Needed: the first gear on a small motor that turns a toy's dart drum. It must slow the drive 24 : 1, and the drum's spring must not be able to turn it back.

- Datum: the motor's front face and its shaft's axis.
- The shaft is 2 mm thick and stands out 9.5 mm. Round it a nose, 6 mm across, stands out 1.6 mm.
- The mating wheel has 24 straight teeth, module 0.5, 20°, 2.8 mm wide, of acetal. Its axis crosses at right angles, 7 mm ahead of the face and 8.65 mm from the shaft's axis.
- The wheel is 13 mm over its tips and 10.85 mm at its roots.
- Motor: 1 mN m at 7,000 rpm, 3 mN m stalled. Greased.
- The drum's spring turns the wheel back with 4.4 mN m at most.
- A wall stands 14 mm ahead of the face.
- 100,000 a year.

One start on a 24-tooth wheel gives 24 : 1. The lead is π x 0.5 = 1.57 mm. On a pitch radius of 2.6 mm that is a lead angle of 5.5°. Greased, PA6 on acetal has a friction of about 0.05 to 0.1, a friction angle of 3 to 6°, so the thread alone may not hold the wheel. At 3° the spring's 4.4 mN m, which is 0.73 N at the wheel's pitch radius of 6 mm, leaves 0.73 x 2.6 x tan 2.5° = 0.08 mN m on the shaft. Brushes and magnets of a motor of this size drag with about 0.2 mN m, which holds that. Check the drag of the motor that is bought: 0.1 mN m is the least that will do.

The thread is 6.1 mm over its tips and 4 mm at its root, which clears the wheel's roots and tips by about 0.15 mm. That leaves 1 mm of wall round the shaft. The wheel's teeth are straight and stand 5.5° off the thread, so the groove is 0.14 mm wider than half the pitch.

The bore is 1.94 mm, a press fit on the 2 mm shaft, and blind at 7.8 mm. The worm is 9.4 mm long. Pushed on to 2.1 mm from the motor's face, it spans the wheel and clears the nose.

PA6 runs well against acetal. The mould parts along the axis to free the thread, and a slide forms the bore.

CAD program (build123d, mm):

```python
"""Worm. z = 0 is its open end, 2.1 mm ahead of the motor's face; z runs along the shaft, away from the motor."""

import math
from functools import cache
from build123d import *

DRAFT = 1.5


def UP(u, v, h): return Vector(u, v, h)


def join(*solids):
    add([s for solid in solids for s in solid.solids()], clean=False)


def cut(*solids):
    add([s for solid in solids for s in solid.solids()], mode=Mode.SUBTRACT, clean=False)


def taper(depth, draft=DRAFT):
    return abs(depth) * math.tan(math.radians(draft))


def post(view, at, d, h0, h1, draft=0.0):
    """A round boss, pin or hole, of diameter d at h0."""
    base = Plane(view(*at[:2], h0), view(1, 0, 0) - view(0, 0, 0), view(0, 0, h1) - view(0, 0, h0))
    if draft:
        return Solid.make_cone(d / 2, d / 2 - taper(h1 - h0, draft), abs(h1 - h0), base)
    return Solid.make_cylinder(d / 2, abs(h1 - h0), base)


GEAR_PIN_D = 2
MODULE = 0.5
PRESSURE = math.radians(20)
WORM_R, WORM_L, LEAD = 2.6, 9.4, math.pi * MODULE


def worm_bore():
    return post(UP, (0, 0), GEAR_PIN_D - 0.06, -20, 7.8)


@cache
def make_worm():  # one start, right-handed
    half = lambda r: LEAD / 4 + 0.07 + (r - WORM_R) * math.tan(PRESSURE)
    root, tip = WORM_R - 1.2 * MODULE, WORM_R + 0.9 * MODULE
    section = Face(Wire.make_polygon([(r, 0, side * half(r)) for r, side in ((root, -1), (tip + 0.2, -1), (tip + 0.2, 1), (root, 1))]))
    groove = Solid.sweep(section, Wire([Edge.make_helix(LEAD, LEAD, WORM_R)]), is_frenet=True)
    with BuildPart() as part:
        join(post(UP, (0, 0), 2 * tip, 0, WORM_L).rotate(Axis.Z, 90))
        for k in range(-1, 7):
            cut(groove.translate((0, 0, k * LEAD)))
        cut(worm_bore())
    return part.part


result = make_worm()
```
